- Covers and seals the turning seam of a robot joint against dust and splashes.
- Datum: the flat face of a fixed acetal ring, 88.5 mm inside and 96 mm outside.
- Above it turns a 96 mm housing. Its end starts at 3.5 mm, with a seat of 93.6 mm diameter up to 5.3 mm. The top 1 mm of that seat is a groove of 92.4 mm diameter.
- Screw heads lie inside the seam, within 88.1 mm diameter.
- Speed up to 180 °/s, both directions, more than a full turn; grease is allowed.
- Drag must stay small beside a joint torque of 52 Nm.
- It must roll back by hand to reach the screws, and end flush with the housing.
- 1,800 a year.

The band has to grip one side and barely touch the other. NBR does both in one piece, and it tolerates grease.

**Grip.** The free bore is 93 mm and the seat 93.6 mm, so the band sits slightly stretched. A bead 0.9 mm wide and 0.6 mm deep at its top edge drops into the housing's groove and stops it from creeping off. The wall of 1.2 mm brings the outside flush.

**Seal.** The body stops 0.3 mm short of the acetal ring. Only a slanted inner lip touches it, drawn 0.3 mm beyond the face, so it bends when fitted. At an estimated 5 N of lip force, even a friction of 1 would cost 5 × 0.045 = 0.2 Nm.

The bead and the undercut lip rule out cutting from sheet, so the ring is compression moulded. It is soft enough to be pulled off the core.

The part in build123d (millimetres):

```python
"""Large seam band."""

import math
from types import SimpleNamespace
from build123d import *

SHOULDER_HEIGHT = 140
UPPER_ARM = 270
FOREARM = 256
WRIST_OFFSET = 103
YAW, LEAN, BEND, PITCH, SWING, ROLL = -17.5, 18, 78, -8, 90, 45
DOWEL_HOLE_UNDER = 0.02
PIN_SUNK = 0.3
SLOT_PLAY = 0.1
SLIDE = 1.5  # the white ring in each seam; a rubber band or ring shuts the rest
BAND_WALL = 1.2
BAND_SEAT = 1.8
BEAD = 0.6
BEAD_WIDTH = 1
LINK_RING_SQUEEZE = 0.5
BAND_STRETCH, BAND_GAP, LIP_ROOT, LIP_HEIGHT, LIP_PRESS = 0.6, 0.3, 1.3, 1.2, 0.3
PILOT = 3
PLATE = 4.5
PLATE_LIP = 1.5
SPRING = 1
SHIM = 0.5  # picked in steps of 0.05: the rear one leaves its bearing 0.05 of end float at most, the front one sets the wave spring's height
FLOAT = 0.8  # from the brake disc and from each encoder ring to the shoulder under it
POSTS = (60, 180, 300)
CAP_POST = 10
PCB = 1.6
POLE_PAIRS, TRACK_GAP = 32, 3.6  # master track of an encoder ring; the nonius track inside it has one pair less
RING_HEIGHT = 4.2
READER = 0.9
AIR_GAP = 0.4
RING_SCREW = (2, 5)
RING_MAGNET, RING_WAY = 1, 0.5  # thickness of a ring's magnet; free way between the motor ring's magnet and the shaft's end, for setting the air gap
LARGE = SimpleNamespace(
    name="Large", d=96, centre=60, port=58, top=54.5, slant=11, crown=8, rim=92, disc=73, cap=9.7, cap_slope=25, waist=89,
    recess=3.5, spigot=91, port_bore=70, port_flange=14.5, port_circle=80, port_screw=(4, 10), washer=(4.3, 8), spanner=4, keyhole=8.8, pin=(6, 10), key=3.04, neck=69,
    size=20, gear=90, gear_foot=4, gear_width=28.5, gear_circle=84, gear_screws=12, gear_screw=30, race_foot=12,
    ring=70, ring_width=10, ring_pilot=55, ring_circle=62, flange_screw=16, pocket=(24, 54), flex=51, brim_pilot=76, adapter=4,
    stator=70, stator_bore=42, stack=16, end_turn=4, deck=63, plate=81, plate_circle=75, plate_screw=(3, 10), window=52,
    shaft_bore=17, hub_seat=23, flats=21.5, rotor_seat=28, collar=32, tail=21,
    bearing=("6805", 25, 37, 7), abutment=32, seal=(25, 32, 4), nose_seal=(20, 26, 4),
    tube=15.875, tube_seat=15, tube_bore=13, brake=56, brake_height=15, brake_circle=50.5, brake_screw=(2.5, 20),
    reader="iC-MU150", pole=1.5, magnet=(20, 34.5), board=74, plug_circle=56, bus_plug=(26.5, 11), bundle=3.3,
    rated=52, peak=107, motor_nm=0.9, brake_nm=0.8, preload=120, phase_amps=6, phase_contacts=3, contacts=2, fuse=3)  # rated and peak are the gear's
SMALL = SimpleNamespace(
    name="Small", d=76, centre=50, port=48, top=44, slant=8, crown=7, rim=72, disc=55, cap=9.5, cap_slope=32, waist=71,
    recess=3, spigot=71, port_bore=52, port_flange=11.5, port_circle=61, port_screw=(3, 8), washer=(3.2, 6), spanner=3.5, keyhole=6.8, pin=(4, 8), key=2.66, neck=50,
    size=14, gear=70, gear_foot=3, gear_width=23.5, gear_circle=64, gear_screws=8, gear_screw=25, race_foot=9.5,
    ring=50, ring_width=9, ring_pilot=38, ring_circle=44, flange_screw=12, pocket=(21, 37), flex=35.6, brim_pilot=56, adapter=3,
    stator=50, stator_bore=31, stack=10, end_turn=3, deck=48, plate=61, plate_circle=55, plate_screw=(2.5, 10), window=42,
    shaft_bore=13.5, hub_seat=18.5, flats=17.4, rotor_seat=22, collar=25, tail=17,
    bearing=("6704", 20, 27, 4), abutment=24, seal=(20, 25, 3), nose_seal=(17, 23, 3),
    tube=12.7, tube_seat=12, tube_bore=10, brake=40, brake_height=12, brake_circle=35.5, brake_screw=(2, 16),
    reader="iC-MU", pole=1.28, magnet=(15, 29), board=58, plug_circle=41, bus_plug=(20.5, 8), bundle=2.9,
    rated=10, peak=35, motor_nm=0.18, brake_nm=0.2, preload=55, phase_amps=1.8, phase_contacts=2, contacts=1, fuse=2)
for m in (LARGE, SMALL):
    m.lane = m.spanner + 1  # the open seam, which the click wrench's open-end head enters
    m.foot = m.lane
    m.band_top = m.foot + BAND_SEAT
    m.band, m.link_ring = m.band_top - SLIDE, m.lane - SLIDE + LINK_RING_SQUEEZE
    m.mouth = m.rim - 9
    m.hub_foot = -m.recess - 2
    m.pilot_top = m.gear_foot + PILOT
    m.nose = m.pilot_top - m.nose_seal[2]
    m.cam_foot, m.cam_top = m.pilot_top + 0.6, m.gear_foot + m.ring_width + 1.5
    m.gear_top = m.gear_foot + m.gear_width
    m.shoulder = m.gear_top + m.adapter
    m.front_top = m.gear_top + 0.5
    m.front_foot = m.front_top - m.bearing[3]
    m.spring_seat = m.front_foot - SPRING - SHIM  # the front bearing floats on its wave spring
    m.seal_foot = m.spring_seat - 0.5 - m.seal[2]
    m.stack_foot = m.shoulder + 0.5 + m.end_turn
    m.stack_top = m.stack_foot + m.stack
    m.stator_stop = m.stator - 3
    m.lead_radius = m.brake / 2 + 2
    m.plate_top = m.deck + PLATE
    m.rear_foot = m.plate_top - m.bearing[3]  # the rear bearing locates the shaft: it is shut in between the plate's lip and the brake
    m.plate_foot = m.rear_foot - SHIM - PLATE_LIP
    m.brake_top = m.plate_top + m.brake_height
    m.disc_foot, m.disc_top = m.brake_top - 6, m.brake_top - 1
    m.encoder_post, m.drive_post = m.brake_height + 6, m.brake_height + 15
    m.encoder_board, m.drive_board = m.plate_top + m.encoder_post, m.plate_top + m.drive_post
    m.motor_ring = m.encoder_board - READER - AIR_GAP - RING_HEIGHT  # one ring faces each side of the encoder board
    m.output_ring = m.encoder_board + PCB + READER + AIR_GAP
    m.reader_radius = POLE_PAIRS * m.pole / math.pi - TRACK_GAP / 2
    m.tail_foot, m.tail_top = m.motor_ring - FLOAT, m.motor_ring + RING_HEIGHT - RING_MAGNET - RING_WAY
    m.tube_top, m.ring_hub = m.output_ring + RING_HEIGHT, m.tube_seat + 2 * RING_SCREW[1]
    m.post_top = m.drive_board + PCB + CAP_POST
    m.post_circle = m.brake + 6
    m.pin_depth = m.pin[1] - m.recess + PIN_SUNK
    m.pin_hole, m.pin_slot = m.pin[0] - DOWEL_HOLE_UNDER, m.pin[0] + SLOT_PLAY
ELBOW_REACH = 90
ELBOW_DROP = LARGE.port + SMALL.centre + SMALL.port - WRIST_OFFSET
LARGE.link = UPPER_ARM - 2 * LARGE.port
SMALL.link = FOREARM - ELBOW_REACH - SMALL.port
BASE_HEIGHT = SHOULDER_HEIGHT - LARGE.centre
BASE_BOARD_AT = -30
BASE_POST_CIRCLE = 39
BASE_POST = 8
TOOL_FLOOR = 26
TOOL_POST_CIRCLE = 39
TOOL_POSTS = (0, 120, 240)
TOOL_SPACER = 3
TOOL_CLIP_TURN = 145
TOOL_BOARD_FOOT = TOOL_SPACER - TOOL_FLOOR
LARGE.strap, SMALL.strap = LARGE.link / 2 + 4, SMALL.link / 2
LARGE.strap_head, LARGE.strap_eye, SMALL.strap_head, SMALL.strap_eye = 182, 260, 58, 43


def ray(radius, angle, z=0):
    return Vector(radius * math.cos(math.radians(angle)), radius * math.sin(math.radians(angle)), z)


def around(circle, angles, z=0):
    return [Pos(ray(circle / 2, a, z)) for a in angles]


def radial(angle, radius, z):
    """A place on a cylinder, with Z pointing outward."""
    return Rot(0, 0, angle) * Pos(radius, 0, z) * Rot(0, 90, 0)


def port(m):
    return radial(0, m.port, m.centre)


FLIP = Rot(180, 0, 0)
ELBOW_PORT = radial(0, ELBOW_REACH, -ELBOW_DROP) * Rot(0, 0, 180)
O1 = Pos(0, 0, BASE_HEIGHT)
J1 = O1 * Rot(0, 0, YAW)
O2 = J1 * port(LARGE)
J2 = O2 * Rot(0, 0, 180 + LEAN)
UPPER = J2 * port(LARGE)
J3 = UPPER * Pos(0, 0, LARGE.link) * FLIP * port(LARGE).inverse()
O3 = J3 * Rot(0, 0, 180 + BEND)
FORE = O3 * ELBOW_PORT
J4 = FORE * Pos(0, 0, SMALL.link) * FLIP * port(SMALL).inverse()
O4 = J4 * Rot(0, 0, 180 - PITCH)
J5 = O4 * port(SMALL).inverse()
O5 = J5 * Rot(0, 0, -SWING)
J6 = O5 * port(SMALL).inverse()
O6 = J6 * Rot(0, 0, ROLL)


def broken(profile):
    """Corners (diameter, z) of a turned profile; a third number breaks that corner by so much."""
    points = []
    for k, (d, z, *edge) in enumerate(profile):
        for to in (profile[k - 1], profile[(k + 1) % len(profile)]) if edge else ():
            share = edge[0] / math.hypot((to[0] - d) / 2, to[1] - z)
            points.append((d + (to[0] - d) * share, z + (to[1] - z) * share))
        if not edge:
            points.append((d, z))
    return points


def half_section(profile, at=Location()):
    return at * Face(Wire.make_polygon([(d / 2, 0, z) for d, z in broken(profile)]))


def base_posts(z):
    return [Pos(BASE_BOARD_AT, 0) * p for p in around(BASE_POST_CIRCLE, POSTS, z)]


def band_profile(m):
    """At its free size: stretched onto its seat, it is flush with the housing. A bead holds it there, and a greased lip inside bends on the slide ring with about 5 N."""
    outside, bead = m.d - BAND_STRETCH, m.band - BEAD_WIDTH + 0.1
    bore = outside - 2 * BAND_WALL
    tip = bore - 2 * (LIP_ROOT + LIP_PRESS)
    return [(bore, BAND_GAP), (outside, BAND_GAP), (outside, m.band), (bore - 2 * BEAD, m.band), (bore - 2 * BEAD, bead), (bore, bead),
            (bore, LIP_ROOT + LIP_HEIGHT), (tip - LIP_HEIGHT, LIP_HEIGHT / 2 - LIP_PRESS), (tip, -LIP_PRESS), (bore, LIP_ROOT)]


def wire_clip_places(m):
    """Under the two standoffs next to the bus sockets, with X toward the eye."""
    return [Pos(ray(m.post_circle / 2, post, m.drive_board + PCB)) * Rot(0, 0, post + turn) for post, turn in zip(POSTS[::2], (-90, 115))]


TOOL_CLIP = Pos(ray(TOOL_POST_CIRCLE / 2, TOOL_POSTS[0], TOOL_BOARD_FOOT + PCB)) * Rot(0, 0, TOOL_CLIP_TURN)
BASE_CLIP = base_posts(BASE_POST + PCB)[1]
LINKS = ["base", "shoulder", "upper arm", "forearm", "wrist 1", "wrist 2", "tool"]


def joint(k, m, frame, output, speed):
    """J1 and J2 stand on their outputs and turn with the link that they drive; the others drive the next link."""
    inner, outer = LINKS[k], LINKS[k + 1]
    case, driven = (outer, inner) if k < 2 else (inner, outer)
    return SimpleNamespace(name=f"J{k + 1}", k=k, m=m, frame=frame, output=output, speed=speed, inner=inner, outer=outer, case=case, driven=driven)


JOINTS = [joint(0, LARGE, J1, O1, 144), joint(1, LARGE, J2, O2, 144), joint(2, LARGE, J3, O3, 180),
          joint(3, SMALL, J4, O4, 224), joint(4, SMALL, J5, O5, 224), joint(5, SMALL, J6, O6, 224)]
LARGE.ports = [(O1, "Base-1", "base"), (O2, "Large housing-1", "shoulder"), (UPPER, "Large housing-2", "upper arm"), (J3 * port(LARGE), "Large housing-3", "upper arm"), (O3, "Elbow-1", "forearm")]
SMALL.ports = [(FORE, "Elbow-1", "forearm"), (J4 * port(SMALL), "Small housing-1", "forearm"), (O4, "Small housing-2", "wrist 1"), (O5, "Small housing-3", "wrist 2"), (O6, "Tool end-1", "tool")]


def clip_size(j, side):
    """From J3's bore on, the bus is the wrist's thinner bundle."""
    return SMALL if (j.name, side) == ("J3", -1) else j.m


for m in (LARGE, SMALL):  # by joint and side: 1 toward the port, -1 toward the bore
    m.clips = {(j.name, side): j.frame * wire_clip_places(j.m)[side < 0] for j in JOINTS for side in (1, -1) if clip_size(j, side) is m}
LARGE.clips["base", 1], SMALL.clips["tool", -1] = BASE_CLIP, O6 * TOOL_CLIP
profile = band_profile(LARGE)

with BuildPart() as piece:
    revolve(half_section(profile), Axis.Z)

result = piece.part
```
